- Yarn is wound on this piece of a hand-cranked winder; the finished 100 g ball, up to ø120, must slide off forward by hand. It has to catch the yarn's end without a knot.
- Datum: z = 0 at the front face of the seat's disc, z forward. Yarn is laid up to z = 70.
- Seat disc: ø39.5, z −2 to 0, with four evenly spaced keys 2.35 mm wide reaching ø43.5.
- Seat fingers: two, opposite, with barbs of ø35.1 at z 13 to 13.5; their rear flanks start at z 12.75.
- Seat fins: reach z = 50; ø34.5 at z = 0, narrowing 1° a side.
- The housing's nose, ø42.6, stands 8 mm behind the datum.
- Loads: 550 N·mm when yarn snags; a 50 N knock sideways at z = 81.
- It goes on last, without tools, and a firm pull takes it off.
- 50,000 a year, indoors.

Sliding a tight ball off calls for taper, and so does a long mould core. The tube therefore narrows 1° a side, from 39.5 to 36.4 mm over 89 mm, with a 2.4 mm wall. Six lengthwise ribs, 0.4 mm high, stop the first wraps from slipping round.

The material is PP, because the groove for the barbs has to strip off the core: 0.5 mm on a 17.1 mm radius is a 3% stretch.

- **Drive:** a ring behind the flange, ø43 outside and ø40 inside, has four notches 2.6 mm wide for the keys. A snag puts 550/20.75/4 ≈ 7 N on each.
- **Side load:** the fins support the tube's inside up to z = 50, with about 0.1 mm of play all round.
- **Yarn's end:** two notches in the open tip narrow from 3 to 0.3 mm and pinch it.
- **Flange:** ø76, so that loose wraps do not drop behind the tube onto the nose.

The model, in CadQuery:

```python
"""Spool."""

import math
import cadquery as cq

wall = 2.4
draft = 1
play = 0.25
flange_d = 76
dish = 2.5
tube_d, tube_l, tip_r = 39.5, 89, 8
ring_d, ring_bore, ring_h, keys, key_w = 43, 40, 2, 4, 2.6
beads, bead_r, bead_h, bead_angle = 6, 5, 0.4, 30
tip_hole_d, notch_w, notch_depth, notch_lean = 14, 3, 7.6, 10  # the notch closes to 0.3
barb_z = 13
barb = 0.5
finger_l = 16
slope = math.tan(math.radians(draft))


def tube_bore(z):
    """The spool's inside radius at z."""
    return tube_d / 2 - wall - z * slope


def tube(inset):
    root, tip = tube_d / 2 - inset, tube_l - inset
    return (
        cq.Workplane("XZ")
        .polyline([(0, 0), (root, 0), (root - tip * slope, tip), (0, tip)])
        .close()
        .revolve()
        .faces(">Z")
        .edges()
        .fillet(tip_r - inset)
    )


def tube_edge(z):
    """Selects the tube's round edge at z."""
    r = tube_d / 2
    return cq.selectors.BoxSelector((-r, -r, z - 0.1), (r, r, z + 0.1), boundingbox=True)


# a low rib that keeps the first wraps from slipping
bead = (
    cq.Workplane("XY", origin=(0, 0, wall / 2))
    .circle(bead_r)
    .extrude(tube_l - tip_r - wall / 2)
    .faces(">Z")
    .edges()
    .chamfer(2 * bead_h)
    .rotate((0, 0, 0), (0, 0, 1), 180)
    .rotate((0, 0, 0), (0, 1, 0), -draft)
)
ribs = (
    cq.Workplane("XY")
    .polarArray(tube_d / 2 + bead_h - bead_r, bead_angle, 360, beads)
    .eachpoint(lambda loc: bead.val().moved(loc))
)

rim_r = (flange_d - wall) / 2
back_r = ((rim_r - ring_d / 2 - 1) ** 2 + dish**2) / (2 * dish)
spool = (
    cq.Workplane("XZ")
    .moveTo(ring_d / 2 + 1, 0)
    .lineTo(ring_d / 2, 0)
    .lineTo(ring_d / 2, -ring_h)
    .lineTo(0, -ring_h)
    .lineTo(0, wall)
    .lineTo(ring_d / 2, wall)
    .tangentArcPoint((rim_r, wall - dish), relative=False)
    .threePointArc((flange_d / 2, wall / 2 - dish), (rim_r, -dish))
    .radiusArc((ring_d / 2 + 1, 0), -back_r)
    .close()
    .revolve()
    .union(tube(0))
    .edges(tube_edge(wall))
    .fillet(wall / 2)
    .union(ribs)
    .cut(tube(wall))
    .cut(cq.Workplane("XY").circle(ring_bore / 2).extrude(-ring_h))
    .edges(tube_edge(0))
    .fillet(wall / 2)
)
spool = spool.cut(
    cq.Workplane("XY")
    .polarArray(ring_bore / 2, 0, 360, keys)
    .rect(ring_d - ring_bore + 1, key_w)
    .extrude(-ring_h)
)

# groove for the seat's barbs
r, shoulder, ramp = tube_bore(barb_z), barb_z - barb / 2 - play, finger_l + 3 * barb
spool = spool.cut(
    cq.Workplane("XZ")
    .polyline([
        (r - barb, shoulder - barb / 2),
        (r + barb, shoulder + barb / 2),
        (r + barb, (2 * shoulder + ramp) / 3),
        (r - barb, ramp),
    ])
    .close()
    .revolve()
)

# open tip, with notches that catch the yarn's end
spool = spool.cut(
    cq.Workplane("XY", origin=(0, 0, tube_l - wall)).circle(tip_hole_d / 2).extrude(wall)
)
notch_end = notch_w / 2 - notch_depth * math.tan(math.radians(notch_lean))
spool = spool.cut(
    cq.Workplane("XZ")
    .polyline([
        (-notch_w / 2, tube_l),
        (-notch_end, tube_l - notch_depth),
        (notch_end, tube_l - notch_depth),
        (notch_w / 2, tube_l),
    ])
    .close()
    .extrude(tube_d, both=True)
)

result = spool
```
